- Insulates a wire feeder, live at welding voltage, from the earthed steel post that it is screwed to.
- Datum: the first of two M8 mounting screws. The second is 50 mm across and 10 mm up.
- Each screw runs in an insulating bush with a 12 mm spigot, which comes through the post and 3 mm beyond it.
- The feeder's gearbox covers x=−37 to 76 and y=−22 to 74.
- The post behind is a slanting bar. Its lower edge passes 19 mm below the first screw and 14 mm below the second.
- Shaking with about 150 N; clamped hard by both screws.
- Spatter and metal dust settle on the edges.
- Quantity: 800 a year.

Besides insulating, this sheet is squeezed between two metal faces and sits in reach of spatter. I choose flame-retardant polycarbonate, 4 mm thick, and mill outline and holes from sheet. A laser would char the edges, and char conducts just where the pad must insulate. Polycarbonate is tough enough for shaking, and it will not carry a flame from a hot bead.

The thickness follows from the bushes. They reach 3 mm into the pad, so 4 mm keeps them off the feeder, and no bare screw faces the post. The two holes are 12.4 mm for the 12 mm spigots.

Dust can bridge a flush edge. Along the post's lower edge, where both metals end almost together, the pad sticks out 4 to 5 mm past the post, and still over 2 mm at its rounded corner. Above the bar it continues well beyond it, behind the gearbox.

Plastic creeps under screw pressure, so the two screws need a check at the first service. Liquid thread locker can crack polycarbonate under load, and once set its bond breaks when a screw is tightened again. So these two screws get a dry nylon patch on their threads, and no liquid locker.

The model, in FreeCAD:

```python
"""Feeder pad. The brief's datum, the first screw, lies at (50, -120) here; z = 0 is the face on the post, and the feeder is toward +Z."""

import math
import FreeCAD as App
import Part
from FreeCAD import Vector

FEEDER_SCREWS = [(50, -120), (100, -110)]
FEEDER_PAD_T, BOLT_BUSH = 4, (12, 20, 4)  # insulating pad under the feeder; bushes of its screws: spigot, collar, collar's height


def contour(circles):
    """An outline of arcs (x, y, r), anticlockwise, joined by their tangents; a negative radius is a hollow."""
    arcs = [(Vector(x, y, 0), r) for x, y, r in circles]
    following_arcs = arcs[1:] + arcs[:1]
    tangents = []
    for (a, ra), (b, rb) in zip(arcs, following_arcs):
        heading = math.atan2(b.y - a.y, b.x - a.x) + math.asin((ra - rb) / (b - a).Length)
        outward = Vector(math.sin(heading), -math.cos(heading), 0)
        tangents.append((a + outward * ra, b + outward * rb, outward))
    edges = []
    for (start, end, out1), (following, _, out2), (centre, r) in zip(tangents, tangents[1:] + tangents[:1], following_arcs):
        middle = centre + (out1 + out2).normalize() * r
        edges.append(Part.LineSegment(start, end).toShape())
        edges.append(Part.Arc(end, middle, following).toShape())
    return Part.Wire(edges)


def pierce(body, spots, d, thickness):
    """Round holes through a flat part."""
    holes = [Part.makeCylinder(d / 2, thickness + 2, Vector(x, y, -1)) for x, y in spots]
    return body.cut(holes)


thickness = FEEDER_PAD_T

outline = contour([(24, -130, 8), (44, -132, 14), (112, -108, 17), (150, -52, 10), (26, -60, 10)])
pad = Part.Face(outline).extrude(Vector(0, 0, thickness))

result = pierce(pad, FEEDER_SCREWS, BOLT_BUSH[0] + 0.4, thickness)
Part.show(result)
```
